The bridge of a palletizing gantry is driven along two runways by pinions on racks. This ledge carries the racks over the first stretch of a runway.

- Datum: the ledge's outer end and the runway's vertical side wall, a 10 mm thick steel hollow section.
- The ledge runs from 0 to 3,215 mm, where the next one begins.
- The racks are 50 x 50 mm and lie on top, their backs 5 mm clear of the wall.
- Their M12 screws come from above, 20 mm from the wall, at 250.9 mm and then every 502.65 mm, six in all. They reach 18 mm below the rack.
- The tooth line must follow the track on top of the runway, whatever the runway's own straightness.
- Thrust along the rack is up to 11.4 kN, and the push toward the wall 4.2 kN.
- A safety hook passes under the ledge, so its underside must be plain.
- 48 a year.

The ledge has to give six strong threads and a straight bed, and nothing else, so it is a length of bright S355 bar, sawn and welded to the runway wall.

The bar is 40 mm wide. That puts the screw line, 20 mm from the wall, in its middle, with 14 mm of steel beside each thread. The rack rests on 35 mm of its 50 mm depth. A thickness of 25 mm takes the 18 mm of screw with 7 mm to spare, and 18 mm is one and a half diameters of thread.

Welding a 3.2 m bar along one edge pulls it out of line. The holes are therefore drilled and tapped afterwards, from a jig that rides on the track, so the racks follow the track and not the weld. They go right through, which keeps tapping simple and lets chips fall out. The top stays unpainted as the rack's bed, and the underside is left plain for the hook.

The model, in build123d:

```python
"""End rack seat. z runs along it from its outer end; x counts from the screw line, 20 mm from the wall, and y from the middle of its thickness."""

import math
from build123d import *

Y = Vector(0, 1, 0)
Z = Vector(0, 0, 1)


def both(value):
    return (-value, value)


OUTER_BAY = 6850
INNER_BAY = 5700
LENGTH = 2 * OUTER_BAY + INNER_BAY
OVERHANG = 120
OUTER_L = (OUTER_BAY + OVERHANG) / 2  # an outer bay is butt-welded from two lengths
MODULE = 5
RACK_TEETH = 128
RACK_SCREWS = 4
TOOTH = math.pi * MODULE
RACK_L = RACK_TEETH * TOOTH
RACK_STEP = RACK_L / RACK_SCREWS
RACK_GAP, RACK_HOLE = 5, 15  # a rack stands clear of its beam's wall, and is lined up from the track; from its back to its screws
SEAT_W = 2 * (RACK_GAP + RACK_HOLE)
SEAT_H = 25
X_SEAT_HOLES = [LENGTH / 2 + (k + 0.5) * RACK_STEP for k in range(-19, 19)]
X_SEATS = ((150, OUTER_L - OVERHANG), (OUTER_L - OVERHANG, OUTER_BAY), (OUTER_BAY, OUTER_BAY + INNER_BAY))


def drill(points, d, on=Plane.XY, depth=None):
    """Holes square to a plane: right through, or depth deep."""
    with Locations(on), Locations(*points):
        Hole(d / 2, depth)


def face_of(points):
    return Face(Wire.make_polygon([Vector(*p) for p in points]))


def plate(outline, thickness):
    """A plate on the XY plane, from its corner points or from a sketch."""
    extrude(face_of(outline) if isinstance(outline, list) else outline, amount=thickness, dir=Z)


def rectangle(xs, ys):
    return [(xs[0], ys[0]), (xs[1], ys[0]), (xs[1], ys[1]), (xs[0], ys[1])]


def side(way, out, along):
    """The face that looks along way, so far from the origin; its x runs along."""
    return Plane(way * out, x_dir=along, z_dir=way)


def make_bar(w, h, length):
    with BuildPart() as bar:
        plate(rectangle(both(w / 2), both(h / 2)), length)
    return bar.part


def make_seat(length, places):
    """The ledge that racks are screwed to; its threads are cut after welding, from a jig that rides on the track."""
    with BuildPart() as seat:
        add(make_bar(SEAT_W, SEAT_H, length))
        drill([(z, 0) for z in places], 12, side(Y, 0, Z))
    return seat.part


number = 0

start, end = X_SEATS[number]

result = make_seat(end - start, [y - start for y in X_SEAT_HOLES if start < y < end])
```
